- Last gear of a toy's drive; it turns the wheel's axle.
- Datum: the shoulder on the axle where the 3 mm journal ends, measured toward the wheel.
- From there the axle's seat is 2.4 mm across and 2.6 mm long, with a knurl 0.05 mm proud. Beyond it the axle is 2 mm.
- An 8-tooth pinion drives it: module 0.5, 20 degrees, profile shift +0.5, 8.6 mm centres, teeth from 0 to 3.1 mm. The ratio is 3.25 to 1.
- A larger gear on the pinion's shaft starts at 3.1 mm and reaches within 1.3 mm of the axle's centre line.
- The housing curves round the axle at a radius of 7.2 mm.
- Torque: 11 mN m running, 35 mN m at peak, at 250 rpm.
- Each toy needs two, so 200,000 a year. Greased, indoors.

The ratio fixes 26 teeth. At 8.6 mm centres with the pinion's +0.5 shift, this gear takes -0.3. Its tip radius is 6.9 mm, 0.3 mm inside the housing. I take 0.08 mm off the tooth thickness for backlash, so moulding scatter does not jam the mesh.

The peak tooth force is 35 / 6.5 = 5.4 N, which moulded acetal carries over a 2 mm face. The face sits inside the pinion's 3.1 mm, so sideways play keeps the full width in mesh.

Torque leaves through the bore: 35 mN m at a 1.2 mm radius is 29 N, too much to trust to a smooth press fit in plastic. The bore is 2.37 mm, and the knurl cuts into it. A 5.2 mm hub makes the gear 2.8 mm long, so that it covers the whole seat, and ends 0.3 mm short of the larger gear, which passes close to the axle.

The part in build123d (millimetres):

```python
"""Output gear. The axle's shoulder, the datum, is at z = 3.2; z runs toward the wheel."""

import math
from build123d import *

DRAFT = 0.7
PRESS = 0.03  # the bore is this much smaller than the axle's seat, whose knurl stands 0.05 proud all round and cuts into it
MODULE, PINION_TEETH, GEAR_TEETH, OUTPUT_TEETH, BACKLASH = 0.5, 8, 28, 26, 0.08  # the backlash comes off the wheels' teeth
TOOTH = {PINION_TEETH: (0.5, 2.68, 1.6), GEAR_TEETH: (-0.5, 7.3, 6.2), OUTPUT_TEETH: (-0.3, 6.9, 5.8)}
OUTPUT_X = (3.2, 3.6, 5.6, 6)
GEAR_SEAT_D = 2.4


def lean(height, angle=DRAFT):
    return abs(height) * math.tan(math.radians(angle))


def post(x, y, z0, z1, d, angle=DRAFT):
    """A round boss or core pin, d across at z0, that narrows toward z1 (widens, if the angle is negative)."""
    plane = Plane((x, y, z0), z_dir=(0, 0, z1 - z0))
    return Solid.make_cone(d / 2, d / 2 - lean(z1 - z0, angle), abs(z1 - z0), plane) if angle else Solid.make_cylinder(d / 2, abs(z1 - z0), plane)


def teeth(count):
    """An involute gear's outline. Pinions are shifted out and wheels in, which keeps eight teeth from being undercut."""
    (shift, tip, root), pitch, pressure = TOOTH[count], MODULE * count / 2, math.radians(20)
    base, thick = pitch * math.cos(pressure), math.pi / 2 + 2 * shift * math.tan(pressure) - (count != PINION_TEETH) * BACKLASH / MODULE
    involute = lambda r: math.tan(a := math.acos(min(base / r, 1))) - a
    half = lambda r: thick / count + involute(pitch) - involute(r)
    radii, edges = [base + (tip - base) * share for share in (0, 0.1, 0.35, 0.65, 1)], []
    for k in range(count):
        at = lambda r, angle: Vector(r, 0).rotate(Axis.Z, math.degrees(angle) + 360 * k / count)
        up, down = [at(r, -half(r)) for r in radii], [at(r, half(r)) for r in radii[::-1]]
        feet = [at(root, -half(root)), at(root, half(root)), at(root, 2 * math.pi / count - half(root))]
        edges += [Edge.make_line(feet[0], up[0]), Edge.make_spline(up), Edge.make_line(up[-1], down[0]), Edge.make_spline(down), Edge.make_line(down[-1], feet[1]), Edge.make_line(*feet[1:])]
    return Face(Wire(edges))


rings = [(OUTPUT_TEETH, *OUTPUT_X[1:3])]
hubs = [(5.2, OUTPUT_X[0], OUTPUT_X[3])]
bore = GEAR_SEAT_D - PRESS
blind = None

z0, z1 = min(r[1] for r in rings + hubs), max(r[2] for r in rings + hubs)
with BuildPart() as wheel:
    for count, start, end in rings:
        extrude(Pos(Z=start) * teeth(count), end - start, dir=(0, 0, 1))
    for d, start, end in hubs:
        add(post(0, 0, start, end, d, 0))
    add([post(0, 0, z0, blind or z1, bore, 0), post(0, 0, z0, z0 + 0.3, bore + 0.25, 30)], mode=Mode.SUBTRACT)

result = wheel.part
```
